We need a holder for the satellite module at the tail of a quadcopter, 300 a year.

Datum: midway between the two tail posts, on the deck they stand on. The posts are 5 mm round, upright, 9 mm either side. Another part occupies them from 14 mm up. The deck ends 4.5 mm behind the posts, and the ground is 12 mm below its top; stay at least 4 mm off the ground.

The module is a board 20 × 20 × 1.2 mm with a 15 mm antenna on top and a 14 mm square can, 3.2 mm deep, underneath. Its antenna should lie level when the craft flies 20 degrees nose-down. Six thin wires leave from below toward the nose. It weighs 7.5 g and must stay put at 8 g, with no screws through the board. Fitting and removal are by hand.

Sloping the tray 20 degrees down to the rear levels the antenna in forward flight. The form has sleeves, a slope and snap lips, and is printed in PA12 with the sleeves upright, so they come out round.

Two sleeves 6 mm high slide over the posts. Their bores are 4.8 mm, so each opens by π × 0.2 = 0.6 mm at a 0.8 mm slit and grips. The bores need ±0.11 mm; at ±0.3 mm some would be loose.

The box is 24 mm square and 7.5 mm deep. The board rests on ledges, and a lip on each side overlaps it by 0.5 mm. Nylon walls joined to the floor would be too stiff to let it in, so the side walls are 1.5 mm thick and cut free of the floor. Under the board, 0.4 mm stays free below the can, and a 7.4 mm channel leads the wires forward.

The part in FreeCAD (millimetres):

```python
"""GPS tray."""

import math

import FreeCAD as App
import Part
from FreeCAD import Vector

SIDES = (1, -1)
BUTTON_H = 1.65
CLAMP_T = 2.5
ARM_T = 5
MAIN_T = 3
Z_CLAMP = BUTTON_H  # the Z levels are heights above the ground
Z_ARM = Z_CLAMP + CLAMP_T
Z_MAIN = Z_ARM + ARM_T
Z_DECK = Z_MAIN + MAIN_T
POSTS = {"front": (8.5, -28), "middle": (11, 29.5), "tail": (9, 89.5)}
POST_D = 5
GRIP, LEAD_IN = 0.2, 0.5  # a bore is this much tighter than what it holds, and springs open at its slit
SLIT, SLIT_TURN = 0.8, 15  # a sleeve's slit looks inward and this far forward
SLEEVE_D, SLEEVE_BORE = 8.6, POST_D - GRIP
TRAY_AT, TRAY_SLOPE, TRAY_W, TRAY_H, TRAY_FLOOR, TRAY_RING_H = (101, 20.5), 20, 24, 7.5, 1.5, 6
TRAY_GAP, TRAY_LEDGE, TRAY_PLAY, TRAY_LIP = 7, 1.5, 0.2, (0.5, 8)  # way for the lead; the GPS snaps in between ledge and lips
TRAY_WALL, LIP_LAND = 1.5, 0.2  # the side walls spring, and a pad under each lip centres the board
GPS_W = 20
GPS_T = 1.2
GPS_SUNK = 1.2


def outline(corners):
    """The face inside corners (x, y, radius)."""
    points = [Vector(x, y, 0) for x, y, r in corners]
    starts, ends, arcs = [], [], []
    for i, (x, y, r) in enumerate(corners):
        p = points[i]
        if not r:
            starts.append(p)
            ends.append(p)
            arcs.append(None)
            continue
        a = (points[i - 1] - p).normalize()
        b = (points[(i + 1) % len(points)] - p).normalize()
        half = a.getAngle(b) / 2
        start, end = p + a * (r / math.tan(half)), p + b * (r / math.tan(half))
        middle = p + (a + b).normalize() * (r / math.sin(half) - r)
        starts.append(start)
        ends.append(end)
        arcs.append(Part.Arc(start, middle, end).toShape())
    edges = []
    for i, arc in enumerate(arcs):
        edges.append(Part.LineSegment(ends[i - 1], starts[i]).toShape())
        if arc:
            edges.append(arc)
    return Part.Face(Part.Wire(edges))


def flipped(corners):
    return [(-x, y, r) for x, y, r in reversed(corners) if x]


def whole(half):
    """A half outline and its mirror image across the y axis."""
    return half + flipped(half)


def prism(points, direction):
    """The polygon through points, extruded."""
    return Part.Face(Part.makePolygon(points + points[:1])).extrude(direction)


def hanging_box(w, l, h, x=0, y=0):
    """A box centred on (x, y), with its top at z = 0."""
    return Part.makeBox(w, l, h, Vector(x - w / 2, y - l / 2, -h))


def split_bore(d, length, slit_length):
    """What is cut out for a bore that grips: a lead-in at z = 0, and a slit toward +x."""
    lead_in = Part.makeCone(d / 2 + LEAD_IN, d / 2, LEAD_IN)
    bore = Part.makeCylinder(d / 2, length - LEAD_IN, Vector(0, 0, LEAD_IN))
    slit = Part.makeBox(d / 2 + 2.2, SLIT, slit_length, Vector(0, -SLIT / 2, 0))
    return lead_in.multiFuse([bore, slit]).removeSplitter()


TAIL_SLEEVES = [
    App.Placement(Vector(side * POSTS["tail"][0], 0, 0), App.Rotation(Vector(0, 0, 1), -90 - side * (90 - SLIT_TURN)))
    for side in SIDES
]
TRAY_FOOT = Vector(0, POSTS["tail"][1], Z_DECK)


def tray_plane(origin):
    """In the middle of the tray's rim."""
    front = App.Placement(Vector(0, *TRAY_AT) - origin, App.Rotation(Vector(1, 0, 0), -TRAY_SLOPE))
    return front * App.Placement(Vector(0, TRAY_W / 2, 0), App.Rotation())


def tray_profile():
    """Corners (y, z): along the underside from the rings to the tail, then back along the top."""
    rim, r = tray_plane(TRAY_FOOT), SLEEVE_D / 2 + 0.7
    box = [rim.multVec(Vector(0, end * TRAY_W / 2, z)) for end, z in ((-1, -TRAY_H), (1, -TRAY_H), (1, 0), (-1, 0))]
    return [(-r, 0), (r, 0), *[(p.y, p.z) for p in box], (r, TRAY_RING_H), (-r, TRAY_RING_H)]


def tray_pocket():
    """What is cut out for the GPS and its lead. Slits in the floor let the side walls bow as the board passes their lips."""
    seat, (lip, lip_l) = GPS_W + 2 * TRAY_PLAY, TRAY_LIP
    wall, edge, catch, ledge = TRAY_W / 2 - TRAY_WALL, GPS_W / 2, TRAY_PLAY - GPS_SUNK, -GPS_SUNK - GPS_T
    barb = [(wall, 0), (seat / 2, 0), (edge - lip, catch + LIP_LAND), (edge - lip, catch), (edge, catch), (edge, ledge - TRAY_PLAY), (wall, ledge - 1)]
    lead_l = TRAY_W / 2 + TRAY_GAP
    pocket = hanging_box(2 * wall, seat, -ledge).multiFuse([
        hanging_box(2 * wall, GPS_W - 2 * TRAY_LEDGE, TRAY_H - TRAY_FLOOR),
        hanging_box(TRAY_GAP + 0.4, lead_l, TRAY_H - TRAY_FLOOR, y=-lead_l / 2),
        *[hanging_box(SLIT, seat, TRAY_H, x=side * (wall - SLIT / 2)) for side in SIDES],
    ]).removeSplitter()
    for side in SIDES:
        pocket = pocket.cut(prism([Vector(side * x, -lip_l / 2, z) for x, z in barb], Vector(0, lip_l, 0)))
    return pocket.transformed(tray_plane(TRAY_FOOT).toMatrix())


x = POSTS["tail"][0]
tray = outline(whole([(TRAY_GAP / 2, 10, 1), (TRAY_GAP / 2, 4, 3), (x - 2, 0, 0), (x + 2, 0, 0), (x + 2, 5, 8), (TRAY_W / 2, 10, 8), (TRAY_W / 2, 2 * TRAY_W, 0)]))
tray.translate(Vector(0, 0, -TRAY_W))
tray = tray.extrude(Vector(0, 0, 2 * TRAY_W))
tray = tray.multiFuse([
    Part.makeCylinder(SLEEVE_D / 2, 2 * TRAY_W, Vector(side * x, 0, -TRAY_W)) for side in SIDES
]).removeSplitter()
tray = tray.common(prism([Vector(-TRAY_W, y, z) for y, z in tray_profile()], Vector(2 * TRAY_W, 0, 0)))
tray = tray.cut(tray_pocket())
for sleeve in TAIL_SLEEVES:
    tray = tray.cut(split_bore(SLEEVE_BORE, TRAY_RING_H, TRAY_RING_H).transformed(sleeve.toMatrix()))

result = tray.removeSplitter()
Part.show(result)
```
